A drone's power board carries up to 155 A and is sealed in poured resin. It needs a container that also holds it to the deck. Make 1,000 a year.

Datum: the container's centre on the deck; x rearward.

- The board is 45.6 mm (x) by 61.6 mm (y), 1.6 thick. It has 3.2 mm holes at (-18, 0) and (5.5, ±16.5).
- Resin must lie at least 2.5 mm deep under the board and 5 mm deep over it.
- Four plugs, 18 mm wide and 11 mm high, stand on the board at x = -13.5 and 12.5 and pass out over both ends, beyond y = ±31. They are in place before the resin is poured.
- Two 2.9 mm screws come up through the deck at (-0.5, ±35.5).
- The material must not feed a fire. Vibration and damp are constant.

It is a mould for resin as much as a holder, so it has to be tight up to the fill line. I injection-mould it in flame-retardant PA6-GF30, which keeps its shape while the resin cures and the board runs warm.

The tray is 52 x 68 mm at its foot and 13 mm high, with 2 mm walls that open upward by 1°. Three pegs carry the board 5 mm above the deck, which leaves 3 mm for resin below. Their 3 mm tips enter the board's holes and locate it. Resin 5 mm deep over the board ends 1.4 mm below the rim.

Four notches, 18.2 mm wide at the board's face, let the plugs out. The plugs fill them but don't seal them: the gap on each side is 0.1 mm at the board's face and 0.19 mm at the fill line, and thin resin weeps through that. Before the resin is poured, each plug needs a bead of neutral-cure silicone along its foot and both sides where it passes the wall, and the bead must set first.

The screws go into two posts that bulge out of the end walls. Their blind holes stop 2 mm below the top, so resin can't enter and the screws never meet the board.

The model, in CadQuery:

```python
"""Board tray, in the aircraft's coordinates: the brief's datum is at (87, 0, 244.5), with z up. The motor plugs, sealed with silicone, close its four notches."""

import math
import cadquery as cq

SIDES = (-1, 1)
PILOT = 2.5


def pairs(*spots):
    """Each spot on the left and on the right."""
    return [(x, s * y) for x, y in spots for s in SIDES]


ARM_Z, FRAME_H, DECK_T = 266, 47, 2
BELLY = ARM_Z - FRAME_H / 2
FLOOR = BELLY + DECK_T
WALL = 2
TRAY_CENTRE, TRAY_L, TRAY_W, TRAY_R = (87, 0), 52, 68, 4
TRAY_H, TRAY_SCREWS = 13, pairs((86.5, 35.5))
TRAY_TOP = FLOOR + TRAY_H
BOARD_T = 1.6
BOARD_Z = FLOOR + 5
BOARD_PEGS = [(69, 0), *pairs((92.5, 16.5))]
BOARD_TOP = BOARD_Z + BOARD_T
FRONT_PLUGS = pairs((73.5, 25))
REAR_PLUGS = pairs((99.5, 25))
PLUG_W = 18
PLUG_H = 11
NOTCH_DEPTH = 15


def tangent(degrees):
    return math.tan(math.radians(degrees))


def outline(length, width, r=0):
    sketch = cq.Sketch().rect(length, width)
    return sketch.vertices().fillet(r) if r else sketch


def prism(centre, length, width, z0, z1, r=0, draft=1):
    """A rectangle raised from z0 to z1, widening by the draft on the way."""
    height = z1 - z0
    flare = height * tangent(draft)
    bottom = outline(length, width, r)
    top = outline(length + 2 * flare, width + 2 * flare, r + flare if r else 0)
    return (
        cq.Workplane("XY", origin=(*centre, z0))
        .placeSketch(bottom, top.moved(cq.Location(cq.Vector(0, 0, height))))
        .loft(ruled=True)
    )


def pins(d, z0, z1, spots, draft):
    """Round bars from z0 to z1, narrowing by the draft on the way."""
    length = abs(z1 - z0)
    pin = cq.Solid.makeCone(
        d / 2,
        d / 2 - length * tangent(draft),
        length,
        cq.Vector(0, 0, z0),
        cq.Vector(0, 0, math.copysign(1, z1 - z0)),
    )
    return cq.Workplane("XY").pushPoints(spots).eachpoint(lambda loc: pin.moved(loc), True)


tray_room = prism(
    TRAY_CENTRE, TRAY_L - 2 * WALL, TRAY_W - 2 * WALL, FLOOR + WALL, TRAY_TOP, TRAY_R - WALL
).cut(pins(6.4, TRAY_TOP, FLOOR, TRAY_SCREWS, 1))

tray = (
    prism(TRAY_CENTRE, TRAY_L, TRAY_W, FLOOR, TRAY_TOP, TRAY_R)
    .union(pins(6.4, FLOOR, TRAY_TOP, TRAY_SCREWS, -1))
    .cut(tray_room)
    .cut(pins(PILOT, FLOOR, TRAY_TOP - 2, TRAY_SCREWS, 0.6))
)

for x, y in FRONT_PLUGS + REAR_PLUGS:
    centre = (x, y + math.copysign(NOTCH_DEPTH / 2, y))
    tray = tray.cut(prism(centre, PLUG_W + 0.2, NOTCH_DEPTH, BOARD_TOP, BOARD_TOP + PLUG_H))

tray = tray.union(pins(5, FLOOR + WALL, BOARD_Z, BOARD_PEGS, 1)).union(
    pins(3, BOARD_Z, BOARD_TOP, BOARD_PEGS, 1)
)

result = tray
```
